The foot of a powered suit rocks ±25° at the ankle on this part, which is fixed to the outer face of the lower-leg link. Measured outward from that face, a 1 mm plastic washer comes first, then a 10 mm foot bracket from 1 to 11 mm, then the 1 mm flange of the bracket's plastic bush, 22 mm across. The bush has a 14 mm bore. The link is 8 mm aluminium with an M8 thread on the pivot's axis. When the wearer steps, up to 400 N acts 73 mm inboard of the link's face, which tries to tip the bracket. Mud and water reach the joint. The yearly need is twenty.

The bracket must turn freely while its screw is fully tight, so the screw clamps a sleeve and the bracket turns on that. The stack on it is 12 mm thick and the sleeve's journal 12.2 mm long, which leaves 0.2 mm of end play however hard the M8 is drawn.

The journal is 13.96 mm across for the 14 mm bush, with an 8.2 mm bore for the screw. The tipping load gives 400 N × 73 mm = 29 N m. If the sleeve took all of it, its section of 235 mm³ would see 124 MPa. That is modest for 42CrMo4 bought at 30 HRC, so no heat treatment follows.

A head 24 mm across and 2 mm thick covers the 22 mm flange and keeps the bracket on. The piece is turned complete from bar and nickel-plated against mud and water. A small chamfer at the foot helps it into the bush.

CAD program (FreeCAD, mm):

```python
"""Pivot sleeve."""

import FreeCAD as App
import Part
from FreeCAD import Vector

LEAD_IN = 0.5
SLIP = 0.04
BUSH_FLANGE = 1
SLEEVE_BORE = 8.2
PIVOT_D = 14
PIVOT_GRIP = 10
PIVOT_WASHER_T = 1
PIVOT_HEAD_D = 24
PIVOT_HEAD_T = 2


def chamfered(section):
    """The points of a section of (radius, z[, chamfer]), with its chamfers cut."""
    points = []
    for k, (r, z, *size) in enumerate(section):
        here = Vector(r, 0, z)
        for other in (section[k - 1], section[(k + 1) % len(section)]) if size else ():
            step = (Vector(other[0], 0, other[1]) - here).normalize() * size[0]
            points.append(here + step)
        points += [] if size else [here]
    return points


def half_section(section):
    """A turned piece's half section, ready to revolve about z."""
    points = chamfered(section)
    return Part.Face(Part.makePolygon(points + points[:1]))


SLEEVE_L = PIVOT_WASHER_T + PIVOT_GRIP + BUSH_FLANGE + 0.2
PIVOT_SLEEVE = [(SLEEVE_BORE / 2, 0), ((PIVOT_D - SLIP) / 2, 0, 0.3), ((PIVOT_D - SLIP) / 2, SLEEVE_L), (PIVOT_HEAD_D / 2, SLEEVE_L), (PIVOT_HEAD_D / 2, SLEEVE_L + PIVOT_HEAD_T, LEAD_IN), (SLEEVE_BORE / 2, SLEEVE_L + PIVOT_HEAD_T)]

sleeve = half_section(PIVOT_SLEEVE).revolve(Vector(0, 0, 0), Vector(0, 0, 1), 360)

result = sleeve
Part.show(result)
```
